The face of a toy monkey is built from small pieces that a child presses together. This one is the left half of the jaw, and it ties the cheek to the post behind the eye. Places are (from the face's centre line, back from its front edge) in mm.

- Post: a ribbed peg, 4.09 mm across and 2.9 mm long, points down at (14.3, 3.8).
- Cheek: a ribbed peg, 4.09 mm across and 5 mm long, points down at (28, 13.8). Its rounded end may show below.
- Both have their undersides at one level, and the jaw seats against them. The cheek's underside is flat from 6.8 to 13.8 back, between 25 and 31 from the centre line.
- The muzzle beside it reaches 9.6 from the centre line.
- It should draw a square jaw line and offer spare holes for 4 mm pegs.
- Load: the fingers' push, about 35 N at each peg.
- 100,000 a year.

A straight bar between the two pegs would be shorter, but it would cut off the corner of the face. An L gives the square jaw line. Its front limb runs from the post to a corner at (28, 3.8), and its side limb runs back under the cheek. There it bears flat on the cheek's underside, which steadies it while it is pressed on.

The bar is 7.2 mm wide and 4 mm thick, so each 4 mm hole has 1.6 mm of wall beside it. The cheek's peg passes right through and shows 1 mm of its round end. The post's shorter peg ends inside. Two more holes, at the corner and halfway along the front limb, are the spare ones. The front end stops 10.7 mm from the centre line, 1.1 mm clear of the muzzle.

It is injection moulded in ABS, which grips the crushed ribs and gives a clean visible surface. The parting is at half thickness. The underside is cored between corner and rear hole, down to a 1.4 mm skin.

CAD program (OpenSCAD, mm):

```openscad
// Left jaw.

$fn = 96;

PITCH = 7;
HOLE = 4;
BAR = 4;
BOSS = 6.2;
WALL = 1.4;
DRAFT = 1;
LEAD = 0.3;
EDGE = 0.35;
FACE_ROW = 3.8;
CHEEK_IN = 25;
CHEEK_THICK = 6;
CHEEK_LOW_HOLE = 13.8;
JAW_OUT = CHEEK_IN + CHEEK_THICK / 2;
JAW_END = 14.3;

corner = [JAW_OUT, FACE_ROW];
foot = [JAW_OUT, CHEEK_LOW_HOLE];
end = [JAW_END, FACE_ROW];
r = 3.6;
eps = 0.001;
steps = 12;  // facets across a rounded edge

// The side of the bar as [inset, level]: drafted both ways from the parting line, with rounded edges.
edge_inset = EDGE / cos(DRAFT) + (BAR / 2 - EDGE) * tan(DRAFT);
upper = [for (i = [0:steps])
    let (a = DRAFT + (90 - DRAFT) * i / steps)
    [edge_inset - EDGE * cos(a), BAR / 2 - EDGE + EDGE * sin(a)]];
side = concat(
    [for (i = [steps:-1:0]) [upper[i].x, -upper[i].y]],
    [[0, 0]],
    upper
);

module strip(a, b) {
    hull()
        for (at = [a, b])
            translate(at) children();
}

// A round bar end that is parted at half its thickness.
module bar_end() {
    rotate_extrude()
        polygon(concat(
            [[0, -BAR / 2]],
            [for (p = side) [r - p.x, p.y]],
            [[0, BAR / 2]]
        ));
}

// The drafted and rounded side carried round the inner corner of the L.
module inner_corner() {
    translate([JAW_OUT - r, FACE_ROW + r])
        rotate([0, 0, -90])
            rotate_extrude(angle = 90)
                polygon(concat(
                    [[1, -BAR / 2]],
                    [for (p = side) [p.x + eps, p.y]],
                    [[1, BAR / 2]]
                ));
}

module bar() {
    strip(end, corner) bar_end();
    strip(corner, foot) bar_end();
    inner_corner();
}

// Hollow underneath; it narrows upwards.
module pocket() {
    deep = BAR - WALL;
    strip(corner, foot)
        translate([0, 0, -BAR / 2 - eps])
            cylinder(
                h = deep + eps,
                r1 = r - WALL + eps * tan(DRAFT),
                r2 = r - WALL - deep * tan(DRAFT)
            );
}

// A land round a hole; it narrows downwards.
module land() {
    high = BAR - WALL;
    wide = (BOSS + 0.4) / 2;
    translate([0, 0, -BAR / 2])
        cylinder(
            h = high + eps,
            r1 = wide - high * tan(DRAFT),
            r2 = wide + eps * tan(DRAFT)
        );
}

// A hole with a lead-in at each open end.
module hole() {
    top = BAR / 2;
    bore = HOLE / 2;
    rotate_extrude()
        polygon([
            [0, -top - eps],
            [bore + LEAD / 2, -top - eps],
            [bore + LEAD / 2, -top],
            [bore, -top + LEAD],
            [bore, top - LEAD],
            [bore + LEAD / 2, top],
            [bore + LEAD / 2, top + eps],
            [0, top + eps]
        ]);
}

// L-shaped bar from the cheek to the eye post, hollow underneath.
module right_jaw() {
    difference() {
        union() {
            difference() {
                bar();
                pocket();
            }
            translate(foot) land();
            strip(end, corner) land();
        }
        for (at = [foot, corner, [(JAW_OUT + JAW_END) / 2, FACE_ROW], end])
            translate(at) hole();
    }
}

module left_jaw() {
    mirror([1, 0, 0]) right_jaw();
}

left_jaw();
```
